This deck carries four circuit boards, under 0.4 kg in all, halfway up a small robot's tower. Datum: deck centre, x across, y rearward.

Four M5 rods pass at (±82, ±70), with nuts above and below. The boards take M3 screws at:
- (−55, −71), (−5, −82), (55, −82), (±55, −3)
- (−74, −57), (−91, −14)
- x ±7 and ±55, at y 28 and 76

One board reaches out to x −97. Solder points stand under all of them. Two plugs hang down in front of the deck, from y −88.5 forward.

Cables pass through it: a 10 mm plug at (−68, 48); a lead at (−90, 40) needing 7 mm; looms at (90, −54) and (−68, 16) needing 8 mm; and leads at y 13, up to 17 mm either side of x ±31.

The class gauge ends at x ±100 and y 89. The robot is close to its weight limit. One a year.

The load is small: 4 N across 164 mm bends a 3 mm board at under 1 MPa. So weight and insulation choose the material. MDF weighs under a third of aluminium for the same thickness, and a solder point that touches it does no harm. A laser cuts the outline and every hole in one go.

The deck is 198 x 174. The width covers the board that reaches to x −97 and stays 1 mm inside the gauge on each side. The front edge stops at y −87, 1.5 mm behind the hanging plugs, so their wires drop straight past it.

Rods get 5.5 holes and board screws 3.4, which gives each board a little room to settle. The cable holes are round, and the one at (−68, 48) is 11 so that its plug passes ready-made. Each row of leads gets a slot of 42 x 11 with round ends. The corners have a 3 mm radius.

CAD program (CadQuery, mm):

```python
"""Middle deck."""

import cadquery as cq

SIDES = (-1, 1)
M3_CLEAR = 3.4
M5_CLEAR = 5.5
DECK = 3
DECK_CORNER = 3
MIDDLE_SIZE = (198, 174)
ROD_X, ROD_Y = 82, 70
RODS = [(sx * ROD_X, sy * ROD_Y) for sx in SIDES for sy in SIDES]
INTERFACE_BOLTS = [(-55, -71), (-5, -82), (55, -82), (-55, -3), (55, -3)]
LINK_BOLTS = [(-74, -57), (-91, -14)]
BRIDGES = [(s * 31, 52) for s in SIDES]
BRIDGE_HOLES = [(sx * 24, sy * 24) for sx in SIDES for sy in SIDES]
MIDDLE_BOLTS = INTERFACE_BOLTS + LINK_BOLTS + [(x + u, y + v) for x, y in BRIDGES for u, v in BRIDGE_HOLES]
DC_PLUG_D = 10
SWITCHED_HOLE, MOTOR_HOLE, KNOB_HOLE = (-90, 40, 7), (90, -54, 8), (-68, 16, 8)
LEAD_HOLE = (-68, 48, DC_PLUG_D + 1)
BRIDGE_SLOT, BRIDGE_SLOT_Y = (42, 11), 13

deck = (
    cq.Workplane("XY")
    .box(*MIDDLE_SIZE, DECK, centered=(True, True, False))
    .edges("|Z")
    .fillet(DECK_CORNER)
    .faces(">Z")
    .workplane(origin=(0, 0, DECK))
    .pushPoints(RODS)
    .hole(M5_CLEAR)
    .pushPoints(MIDDLE_BOLTS)
    .hole(M3_CLEAR)
)
for x, y, d in (SWITCHED_HOLE, MOTOR_HOLE, KNOB_HOLE, LEAD_HOLE):
    deck = deck.pushPoints([(x, y)]).hole(d)
deck = (
    deck.pushPoints([(x, BRIDGE_SLOT_Y) for x, _ in BRIDGES])
    .slot2D(*BRIDGE_SLOT)
    .cutThruAll()
)

result = deck
```
